We need the left arm of a 125 mm tin astronaut, 30,000 a year. Take the shoulder's axis as datum, with x toward the figure's back and y up. The upper arm hangs down and the forearm points forward, ending in a closed fist. To suit the figure, the fist should reach about 30 mm forward and the elbow a little over 20 mm down.

A flat steel plate, 0.4 mm thick, lies on the arm's body side and carries the shoulder pivot. It will be cut to suit your arm, and the two must become one rigid unit. The body's nearest point is 0.38 mm behind that plate, and nothing may rub on it as the arm turns all the way round.

The pivot holds the arm with 5 N mm of friction, so keep it light. It is an indoor piece for adults. The side toward the body may stay open, with a plain edge.

An open side is allowed, so one drawn shell does the whole job and needs no second half. I take 0.25 mm tinplate on DC01 steel, blanked and drawn, which suits 30,000 a year.

The arm is some 8 mm deep at shoulder and fist, and its rounded section narrows away from the rim, so it leaves the die freely. It is 15.4 mm wide at the shoulder, under 9 at the wrist and over 11 at the fist, which makes the hand read as a hand. The crook of the elbow is kept wide, because a tight inner corner is where drawn sheet thins and tears. The fist ends 29 mm ahead of the axis.

Four tabs, each 2.2 mm wide, stand on the rim round the upper arm and elbow. They pass the 0.4 mm plate and fold flat behind it. The program draws them 0.22 mm thick, but they are of the same 0.25 mm sheet, so there they stand out about 0.26 mm. That leaves 0.12 mm to the body, which still clears as long as they are pressed down flat.

The part in CadQuery (millimetres):

```python
"""Left arm."""

import math
import cadquery as cq

ARM_TIN = 0.25
TAB_THINNER = 0.03
ARM_ROWS = [
    (-7.7, 0, 7.7, 0, 7.8),  # shoulder
    (-7.8, -2.6, 7.6, -7, 7.6),
    (-8.4, -5.2, 6.6, -14.5, 7.3),
    (-9.6, -7.2, 3, -20.3, 6.9),  # elbow, with a wide crook
    (-11.4, -8.6, -3, -22.3, 6.6),
    (-14, -9.4, -10.5, -20.2, 6.2),
    (-17, -9.3, -16, -17.9, 5.7),  # wrist
    (-20, -7.7, -19.6, -18.1, 6.9),
    (-23.2, -6.9, -23.2, -18.3, 7.7),  # fist
]
SHOULDER_DOME, FIST_DOME, ARM_FULL, ARM_SINK = 7.7, 6, 2.4, 1
SHOULDER_SHEET = 0.4
ARM_TABS, ARM_TAB_W = [(-9, -2.5), (0, 9), (9, -2), (7, -19)], 2.2  # each tab lies in a notch of the plate


def tab(root, way, toward, through, tin, leg, thick, width):
    """A tinplate tab that leaves root along way, passes through a sheet and is laid flat behind it, toward the given side."""
    straight, radius = through - (tin + TAB_THINNER) / 2, tin + 0.01
    inside, outside = radius - thick / 2, radius + thick / 2
    return (
        cq.Workplane(cq.Plane(origin=root, xDir=way, normal=way.cross(toward)))
        .moveTo(0, thick / 2)
        .hLine(straight)
        .tangentArcPoint((inside, inside))
        .vLine(leg)
        .hLine(thick)
        .vLine(-leg)
        .tangentArcPoint((-outside, -outside))
        .hLine(-straight)
        .close()
        .extrude(width / 2, both=True)
    )


def running(steps):
    """The distance run at the start and after each step."""
    run = [0]
    for step in steps:
        run.append(run[-1] + step)
    return run


def stretch(run, s):
    """The index of the step in which the distance s lies."""
    return min(sum(r <= s for r in run), len(run) - 1) - 1


def blend(rows, count, along):
    """Rows at even steps, on curves that pass through the given ones without overshooting."""
    steps = [math.dist(along(a), along(b)) for a, b in zip(rows, rows[1:])]
    run = running(steps)
    rates = [[(v - u) / h for u, v in zip(a, b)] for a, b, h in zip(rows, rows[1:], steps)]
    slopes = [rates[0], *([2 * p * q / (p + q) if p * q > 0 else 0 for p, q in zip(a, b)] for a, b in zip(rates, rates[1:])), rates[-1]]
    out = []
    for s in (run[-1] * i / (count - 1) for i in range(count)):
        k = stretch(run, s)
        t, h = (s - run[k]) / steps[k], steps[k]
        weights = ((1 + 2 * t) * (1 - t) ** 2, t * t * (3 - 2 * t), t * (1 - t) ** 2 * h, t * t * (t - 1) * h)
        out.append([sum(w * v for w, v in zip(weights, column)) for column in zip(rows[k], rows[k + 1], slopes[k], slopes[k + 1])])
    return out


def evenly(points, count):
    """count + 1 points at even steps along a fine polyline."""
    run = running(math.dist(a, b) for a, b in zip(points, points[1:]))
    out = []
    for s in (run[-1] * k / count for k in range(count + 1)):
        i = stretch(run, s)
        out.append(tuple(a + (b - a) * (s - run[i]) / (run[i + 1] - run[i]) for a, b in zip(points[i], points[i + 1])))
    return out


def arch(full, count=160):
    """Half a unit oval from (1, 0) to (-1, 0); full is 2 for an ellipse, and larger for a squarer one."""
    ways = [(math.cos(math.pi * k / count), abs(math.sin(math.pi * k / count))) for k in range(count + 1)]
    return [(c * (r := (abs(c) ** full + s ** full) ** (-1 / full)), s * r) for c, s in ways]


def section(points):
    """A smooth line through the points, closed by a straight one."""
    return cq.Wire.assembleEdges([
        cq.Edge.makeSpline(points, parameters=list(range(len(points)))),
        cq.Edge.makeLine(points[-1], points[0]),
    ])


def arm_form(wall):
    """The solid within the left arm's outside, or its inside, from the rim up."""
    rows = blend(ARM_ROWS, 26, lambda r: ((r[0] + r[2]) / 2, (r[1] + r[3]) / 2))
    rungs = []
    for k, row in enumerate(rows):
        before, after = rows[max(k - 1, 0)], rows[min(k + 1, len(rows) - 1)]
        inner, outer = cq.Vector(*row[:2]), cq.Vector(*row[2:4])
        across = (outer - inner).normalized()
        slant = [abs(across.cross((cq.Vector(*after[i:i + 2]) - cq.Vector(*before[i:i + 2])).normalized()).z) for i in (0, 2)]
        rise = (after[4] - before[4]) / (sum(math.dist(after[i:i + 2], before[i:i + 2]) for i in (0, 2)) / 2)
        rungs.append((inner + across * (wall / slant[0]), outer - across * (wall / slant[1]), row[4] + ARM_SINK - wall * math.hypot(1, rise)))

    def dome(rung, length, way):
        inner, outer, depth = rung
        middle, half = (inner + outer) * 0.5, (outer - inner) * 0.5
        ahead = cq.Vector(half.y, -half.x).normalized() * (way * (length - wall))
        return [(middle + ahead * v - half * u, middle + ahead * v + half * u, depth * u) for u, v in evenly(arch(ARM_FULL if way > 0 else 2)[:77], 9)[1:]]

    sections = []
    for inner, outer, depth in [*dome(rungs[0], SHOULDER_DOME, -1)[::-1], *rungs, *dome(rungs[-1], FIST_DOME, 1)]:
        middle, half = (inner + outer) * 0.5, (outer - inner) * 0.5
        sections.append(section([middle + half * u + cq.Vector(0, 0, depth * v - ARM_SINK) for u, v in evenly(arch(ARM_FULL), 16)]))
    above = cq.Workplane("XY").box(200, 200, 50, centered=(True, True, False))
    return cq.Workplane(obj=cq.Solid.makeLoft(sections)).intersect(above)


def nearest(edges, place):
    """The point on the edges that is nearest to a place."""
    def gap(edge, t):
        return (edge.positionAt(t) - place).Length

    _, i, t = min((gap(edge, k / 100), i, k / 100) for i, edge in enumerate(edges) for k in range(101))
    step = 0.01
    while step > 1e-8:
        t = min((max(t - step, 0), t, min(t + step, 1)), key=lambda u: gap(edges[i], u))
        step /= 2
    return edges[i].positionAt(t)


def arm_tab_roots():
    """The middle of the rim at each tab, and the way inward from there."""
    edges = arm_form(ARM_TIN / 2).faces("<Z").edges().vals()
    for place in ARM_TABS:
        outside = cq.Vector(*place, 0)
        rim = nearest(edges, outside)
        yield rim, (rim - outside).normalized()


arm = arm_form(0).cut(arm_form(ARM_TIN))
for rim, inward in arm_tab_roots():
    arm = arm.union(tab(rim, cq.Vector(0, 0, -1), inward, SHOULDER_SHEET, ARM_TIN, 1.5, ARM_TIN - TAB_THINNER, ARM_TAB_W))

result = arm
```
